In the cheek of a robot's wrist, a loop of hose and cable lies over a running belt pulley. Design the guard between them.

Levels are measured outward from the wrist centre, along the pulley's axis.
- Mounting face at 73 mm, with three M4 threads on a 110 mm circle. One of them points directly away from the belt's other pulley.
- Pulley from 77 to 96 mm; with its belt it is 53 mm across.
- A fixed tube, 18 mm outside, ends on the axis at 97 mm. The lines go into it.
- The lines lie from 104 mm up, in a loop that reaches 79 mm from the axis at rest, at a corner beside the belt, and winds up or opens as the wrist moves.
- The pocket's wall is 85 mm from the axis.
- A standoff for the pocket's cover, 9 mm across its corners, stands 79 mm from the axis, in line with the thread that points away from the other pulley. It reaches up to 115 mm.
- Hose and cable, 8 and 6 mm thick, unplug at a coupler beside the loop. The cable's plug is 15 mm thick.
- It bears only the weight of the lines, and must come off for belt changes.
- Production: 60 a year.

This is a light cover needed 60 times a year, so it is printed in ASA and needs no tool. It is a disc on three legs, printed lying on the disc so that the legs need no supports.

The disc is 2 mm thick, from 98 to 100 mm: 2 mm off the pulley and 4 mm under the lines. A disc 140 mm across would pass the standoff without a notch, but it ends 9 mm short of the resting loop, and the cable would hang over the edge at the corner beside the belt. So the disc is 160 mm across: it reaches 1 mm past the resting loop and stays 5 mm off the pocket's wall. It has a notch for the standoff, 14 mm wide and cut in from the edge to 72 mm from the axis; the gap of 2.5 mm round the standoff is too narrow for the cable to drop in. Fully opened, the loop might still slip over the edge toward the belt, which is to be tried at both ends of travel. A 22 mm hole lets the lines into the tube; its upper edge is chamfered by 1.5 mm, because they bend over it.

The legs are 11 mm thick and 25 mm long, with 4.5 mm holes right through, so three long M4 screws free the guard from outside. The lines run through its hole: they are unplugged first, and drawn through it one at a time, the hose before the cable with its plug. One leg stands behind the pulley and two beside the belt, about 17 mm clear of it.

The model, in OpenSCAD:

```openscad
// Belt guard. Covers the J6 pulley; the slack loop of hose and tool cable lies on it. z runs outward from the wrist centre.

$fn = 192;
eps = 0.01;

CLEAR_4 = 4.5;  // ISO 273 medium

function circle_of(pcd, count, start = 0) =
    [for (k = [0 : count - 1]) pcd / 2 * [cos(start + 360 * k / count), sin(start + 360 * k / count)]];

R5_flange = 9;
BELT_GUARD_Z = [98, 100];
BELT_GUARD_LEGS = circle_of(110, 3);
POCKET_Z = 64;

low = BELT_GUARD_Z[0];
top = BELT_GUARD_Z[1];
foot = POCKET_Z + R5_flange;

module plate() {
    difference() {
        rotate_extrude()
            polygon([
                [11, low], [80, low],
                [80, top - 0.8], [80 - 0.8, top],
                [11 + 1.5, top], [11, top - 1.5]
            ]);
        // notch for the cover's standoff
        translate([72, -7, low - eps])
            cube([18, 14, top - low + 2 * eps]);
    }
}

difference() {
    union() {
        plate();
        for (p = BELT_GUARD_LEGS)
            translate([p[0], p[1], foot])
                cylinder(d = 11, h = low - foot + eps);
    }
    for (p = BELT_GUARD_LEGS)
        translate([p[0], p[1], foot - eps])
            cylinder(d = CLEAR_4, h = top - foot + 2 * eps);
}
```
